In a star-connected servo motor each of three phases needs a conductor that joins four coils in parallel to one lead, at 17.5 A continuously and about 64 A for 2 s. Angles count from the lead, whose 4 mm² strands arrive at 0° on a 57 mm radius; the four coil ends, of 1.2 mm wire, stand on the same radius at 21°, 111°, 201° and 291°, and the next phase repeats this pattern 30° further on. The conductor lies in an insulating trough between 62 and 76 mm radius, with inward notches 5.3 mm wide, has 1.5 mm of height including the foil to its neighbour, and must keep 4 mm of surface path round that 152 mm foil; 12,000 a year.

Because the pattern repeats every 30°, one part serves all three phases, simply turned by a tooth. It is stamped from 1 mm copper strip, which leaves 0.5 mm for the foil.

The ring runs from 134 to 148 mm diameter: 7 mm² of section. Even if the whole current went one way round, that is 17.5 / 7 = 2.5 A/mm², and 9 A/mm² at the short peak. The lead's tab is narrower, 5 mm², and always carries the whole current: 17.5 / 5 = 3.5 A/mm², and 13 A/mm² at the peak, both still less than in the 4 mm² lead itself.

Its outer edge stays 2 mm inside the foil, so the path from ring to ring is 2 + 0.5 + 2 = 4.5 mm.

Five tabs, 5 mm wide, reach in to the wires and fit the trough's notches with 0.3 mm of play, which also sets the ring's angle. Four have 1.4 mm holes for the coil ends and one a 2.8 mm hole for the lead, all to be soldered.

CAD program (FreeCAD, mm):

```python
"""Phase ring."""

import math

import FreeCAD as App
import Part
from FreeCAD import Vector

TEETH, FIRST_TOOTH = 12, 15
WIRE_D = 1.2
TAIL_R = 57
TAIL_ANGLE = 6
BUS_BORE, BUS_D, BUS_T, TAB_W = 134, 148, 1, 5


def polar(r, angle):
    return r * math.cos(math.radians(angle)), r * math.sin(math.radians(angle))


TOOTH_PITCH = 360 / TEETH
TOOTH_ANGLES = [FIRST_TOOTH + TOOTH_PITCH * k for k in range(TEETH)]
TAIL_HOLE_D = WIRE_D + 0.2
PHASE_TABS = [(a + TAIL_ANGLE, TAIL_R, TAIL_HOLE_D) for a in TOOTH_ANGLES[::3]] + [(0, TAIL_R, 2.8)]
tabs = PHASE_TABS

ring = Part.makeCylinder(BUS_D / 2, BUS_T).cut(Part.makeCylinder(BUS_BORE / 2, BUS_T))

tongues = []
holes = []
for angle, r, d in tabs:
    # round inner end, square outer end buried in the ring
    x = BUS_BORE / 2 + 2
    y = TAB_W / 2
    sides = Part.makePolygon([Vector(r, -y, 0), Vector(x, -y, 0), Vector(x, y, 0), Vector(r, y, 0)])
    end = Part.Arc(Vector(r, y, 0), Vector(r - y, 0, 0), Vector(r, -y, 0)).toShape()
    tongue = Part.Face(Part.Wire(sides.Edges + [end])).extrude(Vector(0, 0, BUS_T))
    tongues.append(tongue.rotated(Vector(0, 0, 0), Vector(0, 0, 1), angle))
    holes.append(Part.makeCylinder(d / 2, BUS_T, Vector(*polar(r, angle), 0)))

ring = ring.multiFuse(tongues).removeSplitter()
ring = ring.cut(holes)

result = ring
Part.show(result)
```
